A welding robot needs a holder for its torch. The torch has a smooth 28 mm barrel with a 32 mm shoulder that rests on the holder's top. It hangs beside a 25 mm square bar. Datum: the point midway between two M6 threads in the bar's side face; they are 14 mm apart, in line with the torch. The torch's axis lies in the plane of that face, 48 mm away along the bar, parallel to the line through the threads. The bar ends 18 mm from the datum on that side. The torch weighs 0.5 kg, and its stiff lead can pull with 50 N. Users must be able to change the torch with one hex key and find it back in line. It gets warm and catches spatter. 800 a year.

All the shape this holder needs lies in one cross section, so I have it extruded in 6061-T6 and sawn into 45 mm lengths. A year's 800 take under 40 m of profile, and only the bore's finish, holes and a slit remain to be machined.

The section has a 27 mm bore in a 40 mm ring. Each sawn piece is bored out to between 28.1 and 28.2 mm, which leaves a 5.9 mm wall. Two jaws stand out on the far side, split by a 2 mm slit. Two M5 screws, 24 mm apart, pass one jaw and thread into the other. Slackening them frees the torch, and its shoulder sets the height again. I don't extrude the bore to size, because a bore of 28 mm has no play on the 28 mm barrel, and an extruded one can come out a few tenths of a millimetre small, so that the torch would not go in. Bored out, it has 0.1 to 0.2 mm of play, which the screws take up.

Toward the bar the ring runs into a 12 mm thick lug that lies flat on the bar's side. Two 6.6 mm holes take the M6 screws. The ring starts 28 mm from the datum, 10 mm past the bar's end.

The part in CadQuery (millimetres):

```python
"""Torch clamp.

The bar's side face is x = 0, and z runs up along the torch. The datum between the M6 threads lies at (0, 4, 0), the torch's axis at y = -44.
"""

import cadquery as cq

CLEAR = {3: 3.4, 4: 4.5, 5: 5.5, 6: 6.6, 8: 9, 10: 11, 12: 13.5, 16: 17.5}
TORCH_Y = 44
TORCH_D = 28
CLAMP_BORE = TORCH_D + 0.15  # bored out to 28.1 to 28.2
CLAMP_H = 45
CLAMP_R = 20
CLAMP_LUG = 12
KNUCKLE_SCREWS, KNUCKLE_BARREL, KNUCKLE_R = [(4, -7), (4, 7)], (11, -14), 11

CLAMP_END = -TORCH_Y - CLAMP_R - 12
CLAMP_SCREWS = [(CLAMP_END + 6, z) for z in (-12, 12)]


def block(x0, x1, y0, y1, h=CLAMP_H):
    return cq.Workplane("XY").box(x1 - x0, y1 - y0, h).translate(((x0 + x1) / 2, (y0 + y1) / 2, 0))


def drill(spots, d, depth):
    """Holes along x from the plane x = 0."""
    return cq.Workplane("YZ").pushPoints(spots).circle(d / 2).extrude(depth)


# knuckle's barrel, with its groove
barrel = (
    cq.Workplane("XY")
    .center(*KNUCKLE_BARREL)
    .circle(KNUCKLE_R - 0.5)
    .extrude(CLAMP_H / 2, both=True)
    .cut(block(17, 27, KNUCKLE_BARREL[1] - 1, KNUCKLE_BARREL[1] + 1, CLAMP_H + 2))
)

clamp = (
    cq.Workplane("XY")
    .center(0, -TORCH_Y)
    .circle(CLAMP_R)
    .extrude(CLAMP_H / 2, both=True)
    .union(block(0, CLAMP_LUG, -TORCH_Y, 13).edges("|Z").fillet(2))
    .union(block(-10, 10, CLAMP_END, -TORCH_Y).edges("|Z").fillet(3))
    .union(barrel)
)

# torch's bore
clamp = clamp.cut(
    cq.Workplane("XY").center(0, -TORCH_Y).circle(CLAMP_BORE / 2).extrude(CLAMP_H, both=True)
)

clamp = (
    clamp
    .cut(drill(KNUCKLE_SCREWS, CLEAR[6], CLAMP_LUG))  # knuckle
    .cut(drill(CLAMP_SCREWS, CLEAR[5], 10))  # near jaw
    .cut(drill(CLAMP_SCREWS, 5, -10))  # far jaw
    .cut(block(-1, 1, CLAMP_END - 10, -TORCH_Y - 10, 2 * CLAMP_H))  # slit
)

result = clamp
```
